- Slides up and down beside a ball chute and lifts balls off the hopper's slope, so that they cannot arch. One on each side, two a year.
- Datum: chute axis at the deck's top, part at rest; y toward the back, z up.
- Stroke 40. At rest its top must not stand above the slope, which is at z 188.4 over the part's inner face. Up to 4 N.
- Space: 3.6 thick, y −25 to 25. The chute's front wall, y −28 to −25, has a guide slot there, z 67.5 to 128.5.
- A cross-piece at y −31.3 to −28.3 joins both blades, by slots 20.2 high centred at z 78.
- Fixed screw ends at z 58 and 138 reach back to y −19.6.
- Right side only: a rotor in the plane y 0, 3 thick, radius 45, centre z 128; its hub and the hub's screws pass at y −4 to 6.5, its crank pin, at radius 20, at y −13 to 5.5. A 3 thick lug for the drive link joins at y 0, z 28; the link, 80 long and 8 wide, swings through the part's plane at y −8.7 to −5.7.

Only the right side has a rotor and a link, but one drawing for both blades is simpler, and the cuts do no harm on the left. I cut them from 3 mm acrylic, which runs in the 3.6 slot.

The blade is 49.4 wide and reaches from z 19 to 188, 0.4 below the slope's lowest point there. An arm 20 high passes through the front wall and plugs into the cross-piece; it also guides the blade.

The screw ends stand still while the blade rises by 40, so its front edge is cut back below the arm and removed above it, from z 92 to 143. There the cut joins the window for rotor hub and link, y −10.5 to 7. The crank pin reaches y −13, but it stays between z 105 and 108 on the blade, where the front is open. What carries the top is the back strip, 17.7 wide.

Above the window a slot 5 wide takes the rotor's rim, up to z 174; the rim ends at 173. A small slot, 3.2 × 8.2, at z 28 takes the lug, which is cemented in.

The model, in CadQuery:

```python
"""Stirrer blade. Both blades are alike; the right one needs the window and the slot, and takes the drive link's lug, here called the wrist.

Drawn in the robot's own coordinates: the sketch's x is the brief's y - 60, and its y is the brief's z + 35.
"""

import cadquery as cq

SHEET = 3
TAB, TAB_PLAY = 20, 0.2
OUTLET = 50
OUTLET_Y = -60
CHUTE_FRONT, CHUTE_BACK = OUTLET_Y - OUTLET / 2, OUTLET_Y + OUTLET / 2
ROTOR_Z = 163
ROTOR_R = 45
ROTOR_SLOT = 5
CRANK_R = 20
ROD_L = 80
STIR_PLAY = 0.3
WRIST_Z = ROTOR_Z - CRANK_R - ROD_L
STIR_Z = (54, 223)
STIR_BAR_Z = (99, 127)
STIR_WINDOW, STIR_NUT_Y = ((-70.5, -53), (72, 178)), -76.5  # room for drive link and rotor hub, and for the fixed screw ends
WRIST_TAB = 8


def span(across, up):
    """A rectangle between two values each way, as thick as the sheet."""
    return (
        cq.Workplane("XY")
        .center(sum(across) / 2, sum(up) / 2)
        .rect(abs(across[1] - across[0]), abs(up[1] - up[0]))
        .extrude(SHEET / 2, both=True)
    )


def around(middle, size):
    return middle - size / 2, middle + size / 2


(_, window_y), (_, window_top) = STIR_WINDOW
blade = (
    span((CHUTE_FRONT + STIR_PLAY, CHUTE_BACK - STIR_PLAY), STIR_Z)
    .union(span((CHUTE_FRONT - 2 * SHEET - STIR_PLAY, OUTLET_Y), around(sum(STIR_BAR_Z) / 2, TAB)))
    .cut(span(*STIR_WINDOW))
    .cut(span((CHUTE_FRONT, window_y), (STIR_BAR_Z[1], window_top)))
    .cut(span((CHUTE_FRONT, STIR_NUT_Y), (STIR_Z[0], STIR_BAR_Z[0])))
    .cut(span(around(OUTLET_Y, ROTOR_SLOT), (window_top, ROTOR_Z + ROTOR_R + 1)))
    .cut(span(around(OUTLET_Y, SHEET + TAB_PLAY), around(WRIST_Z, WRIST_TAB + TAB_PLAY)))
)

result = blade
```
